Control oil at 160 bar reaches two cylinders on a turbine through one junction, which you are to design; 12 a year. It sits on the flat side of a 100 mm square steel post. Pressure and return each come from the site below and branch to two hoses: one pair leaves upward, the other level, toward the machine and square to the post's outward direction. All six connections take M18 x 1.5 studs, 12 mm long, to ISO 9974-1, with couplings of 24 mm hexagon. The site's two ports are closed by plugs with 23 mm collars for the journey. The cylinders draw 10 and 8.5 L/min, sometimes together. Allow a spanner at every port. There is free room for 200 mm outward from the post.

The junction is a solid block, 150 mm out from the post, 100 mm wide like the post, and 120 mm high. Pressure runs 55 mm from the post and return 110 mm from it. The 55 mm between them leaves room for a spanner on 24 mm hexagons.

Each line is a 6 mm bore drilled from above and below to meet in the middle, where a 5 mm bore from the side joins it. No cross drilling has to be plugged. With both cylinders moving, 18.5 L/min runs at about 11 m/s in the 6 mm bore. That is fast, but it costs only a bar or two of the 160 over so short a way.

At least 30 mm of steel surrounds every thread, so the pressure hardly stresses the block. It is sawn from S355 bar, which welds to the post, then milled and drilled. The top, the bottom and the side with ports must be milled smooth and square to the threads: the couplings and plugs seal on them, and a sawn or rolled face would leak at 160 bar. Twelve a year would never repay a casting.

The part in build123d (millimetres):

```python
"""Oil manifold.

The origin is the middle of the block. The post's flat side is at x = -75, +y is toward the machine and z is up.
The rows, leads and hangers below are the turbine's, and do not shape the block.
"""

from math import atan2, degrees
from typing import NamedTuple
from build123d import *

FINE_PITCH = {18: 1.5, 60: 2, 72: 6, 90: 6}
PITCH = {12: 1.75, 16: 2, 20: 2.5, 24: 3, 27: 3, 30: 3.5, 36: 4, 42: 4.5, 48: 5, 56: 5.5, 64: 6} | FINE_PITCH  # ISO 261
CLEARANCE = {12: 13.5, 16: 17.5, 20: 22, 24: 26, 27: 30, 30: 33, 36: 39, 42: 45, 48: 52, 56: 62, 64: 70, 72: 78}  # ISO 273 medium
FITTED, FIT_OVER, FIT_REACH = "Fitted bolt", 2, 20  # after DIN 609: its thicker shank crosses the joint in a reamed hole, as a dowel
PLUG = "Screw plug"
DOWN = (Align.CENTER, Align.CENTER, Align.MAX)


class Holes(NamedTuple):
    """Like holes. Each spot lies in a mouth, with z pointing out of the metal."""
    spots: list
    d: float
    depth: float
    kind: str = "drill"  # or "point": drawn with the drill's cone; "bore"; or "tap": then depth is the thread's
    seat: tuple = ()  # counterbore: diameter, depth
    through: bool = False
    faced: float = 0  # on a casting, a pad so wide round the mouth is milled flat for the bolt's head

    def drilled_on(self, d, depth):
        """These tapped holes, and finer ones from their floors on to that depth."""
        floor = self.depth + 3 * PITCH[self.d]
        return [self, Holes([s * Pos(0, 0, -floor) for s in self.spots], d, depth - floor)]

    def within(self, half):
        return self._replace(spots=[s for s in self.spots if (s * Pos(0, 0, -self.depth / 2)).position.Z * half > 0])


class Bolting(NamedTuple):
    """Like bolts that clamp one piece to another, which is tapped. Each spot lies under a head."""
    spots: list
    size: int
    length: int
    grip: float
    kind: str = "Bolt"  # or FITTED, or PLUG
    hot: bool = False  # of alloy 718, which keeps its preload at 480 C; a collar spreads it on the casing

    def name(self):
        return f"{self.kind} M{self.size}x{self.length}"

    def at(self, places):
        return self._replace(spots=[place * spot for place in places for spot in self.spots])

    def clear(self):
        d, how = (self.size + FIT_OVER, "bore") if self.kind == FITTED else (CLEARANCE[self.size], "drill")
        return Holes(self.spots, d, self.grip, how, faced=round((1.9 if self.hot else 1.8) * self.size))

    def from_joint(self):
        return Holes([s * Pos(0, 0, -self.grip) * Rot(180, 0, 0) for s in self.spots], CLEARANCE[self.size], self.grip)

    def sunk(self, depth):
        """Counterbores with room for a socket, and the holes to their floors."""
        return [Holes([s * Pos(0, 0, depth) for s in self.spots], round(2.1 * self.size, -1), depth, "bore"), self.from_joint()]

    def tapped(self, through=0):
        depth = through or self.length - self.grip + 2 * PITCH[self.size]
        seat = (self.size + FIT_OVER, FIT_REACH + 2) if self.kind == FITTED else ()
        return Holes([s * Pos(0, 0, -self.grip) for s in self.spots], self.size, depth, "tap", seat, through > 0)


class Row(NamedTuple):
    """A row of airfoils. Thickness and camber are parts of the chord; twist is added to the stagger at the tip."""
    x: float
    width: float
    count: int
    stagger: float = 0
    twist: float = 0
    thick: float = 0.09
    camber: float = 0.06
    fill: float = 0.86  # the airfoil's share of the width
    taper: float = 0.5  # what a twisted one keeps of its thickness at the tip


def clock(angle):
    return Rot(angle - 90, 0, 0)


def radial(x, r, angle):
    """A spot whose z points away from the shaft."""
    return clock(angle) * Pos(x, 0, r)


def sideways(x, y, z):
    """A spot whose z points level, away from the plane y = 0."""
    return Pos(x, y, z) * Rot(-90 if y > 0 else 90, 0, 0)


NOZZLES = {1: Row(-1491, 220, 48, -58, 0, 0.17, -0.11, 0.66), 2: Row(-1930, 230, 40, -58, 0, 0.17, -0.11, 0.64),
           3: Row(-2420, 260, 40, -52, 0, 0.14, -0.11, 0.7), 4: Row(-2980, 320, 40, -44, 0, 0.11, -0.11, 0.72)}  # throats of 0.4, 0.8, 1.7 and 3.1 m2
NOZZLE_LAG = {1: 0.5, 2: 0, 3: 0, 4: 0}
TURBINE_R = 2150
MANIFOLD, MANIFOLD_PORT_XS = (150, 100, 120), (-20, 35)  # control oil: pressure and return
GUIDE_PORTS, SUPPLY_PORTS = [[turn * Pos(x, 0, MANIFOLD[2] / 2) for x in MANIFOLD_PORT_XS] for turn in (Location(), Rot(180, 0, 0))]
STATOR_PORTS = [sideways(x, MANIFOLD[1] / 2, 0) for x in MANIFOLD_PORT_XS]
SUPPLY_PLUGS = Bolting(SUPPLY_PORTS, 18, 12, 0, kind=PLUG)  # ISO 9974-1
HOSE_PORTS = Holes(GUIDE_PORTS + STATOR_PORTS, 18, 16, "tap")  # ISO 9974-1
MANIFOLD_HOLES = [HOSE_PORTS, SUPPLY_PLUGS.tapped(),
                  Holes(SUPPLY_PORTS + GUIDE_PORTS, 6, MANIFOLD[2] / 2 + 3), Holes(STATOR_PORTS, 5, MANIFOLD[1] / 2)]


class Lead(NamedTuple):
    """From a probe to its coil. Places are (x, radius, clock angle); a fourth word on the way puts a hanger there."""
    probe: tuple
    way: list
    coil: str
    name: str = "Thermocouple"
    lean: float = 0

    def spot(self):
        return radial(*self.probe) * Rot(0, self.lean, 0)


WHEEL_PROBE = "Wheel space thermocouple"
HANGER_H = 100
SEAT_R, HUNG = TURBINE_R + 20, "hanger"
LEADS = [
    Lead((-2120, SEAT_R, 207), [(-1870, 2270, 207), (-1720, 2325, 209)], "A"),
    Lead((NOZZLES[3].x, SEAT_R, 148.5), [(-2700, 2300, 148.5), (-2860, 2380, 152), (-2880, 2400, 157, HUNG), (-2880, 2420, 166), (-2880, 2440, 175),
                                         (-2880, 2440, 184, HUNG), (-2880, 2420, 193), (-2880, 2400, 202), (-2880, 2400, 210, HUNG), (-2870, 2370, 219), (-2780, 2300, 226)], "B", WHEEL_PROBE),
    Lead((-2720, SEAT_R, 192), [(-2420, 2270, 191.5), (-2200, 2390, 188), (-2150, 2440, 177, HUNG), (-2230, 2380, 169)], "C"),
    Lead((NOZZLES[2].x, SEAT_R, 148.5), [(-1880, 2270, 153)], "D", WHEEL_PROBE),
    Lead((-1750, SEAT_R, 257), [(-1940, 2280, 254)], "E"),
    Lead((-1450, SEAT_R, 282), [(-1680, 2280, 284)], "F"),
    Lead((-2800, SEAT_R, 215), [(-2610, 2280, 217.5)], "G"),
    Lead((NOZZLES[1].x, SEAT_R, 146.25 + NOZZLE_LAG[1]), [(-1360, 2270, 153), (-1310, 2300, 162), (-1310, 2380, 171), (-1310, 2440, 183, HUNG), (-1360, 2390, 192)], "H", WHEEL_PROBE),
    Lead((-1080, SEAT_R, 223), [(-1330, 2280, 231, HUNG), (-1400, 2295, 240)], "J"),
    Lead((-470, 2200, 203), [(-430, 2330, 210)], "K"),
    Lead((720, 1390, 205), [(620, 1480, 213), (580, 1520, 221)], "L"),
    Lead((1800, 1420, 162), [(2010, 1580, 167), (2070, 1650, 177, HUNG), (2070, 1650, 190), (2070, 1650, 200), (2070, 1650, 210, HUNG),
                             (2070, 1650, 230), (2000, 1680, 246)], "M"),
    Lead((720, 1390, 112), [(620, 1490, 125), (560, 1540, 140)], "N")]
HANGERS = {}  # each lies along its lead
for lead in LEADS:
    for before, here, after in zip([lead.probe, *lead.way], lead.way, lead.way[1:]):
        if HUNG in here:
            seat = radial(here[0], here[1] - HANGER_H, here[2])
            run = (seat.inverse() * radial(*after[:3])).position - (seat.inverse() * radial(*before[:3])).position
            HANGERS[here] = seat * Rot(0, 0, round(degrees(atan2(run.Y, run.X))))


def drill(patterns):
    """A tap drill runs three pitches past its thread."""
    tools = []
    for holes in (h for h in patterns if h.spots):
        steps = [holes.seat] if holes.seat else []
        steps.append((holes.d, holes.depth))
        if holes.kind == "tap" and not holes.through:
            steps.append((holes.d - PITCH[holes.d], holes.depth + 3 * PITCH[holes.d]))
        with BuildPart(mode=Mode.PRIVATE) as tool:
            for d, depth in steps:
                Cylinder(d / 2, depth, align=DOWN)
            if holes.kind == "point":
                with Locations((0, 0, -holes.depth)):
                    Cone(holes.d / 4, holes.d / 2, 0.15 * holes.d, align=DOWN)
        tools += [spot * tool.solid() for spot in holes.spots]
    if tools:
        add(tools, mode=Mode.SUBTRACT)


with BuildPart() as manifold:
    Box(*MANIFOLD)
    drill(MANIFOLD_HOLES)

result = manifold.part
```
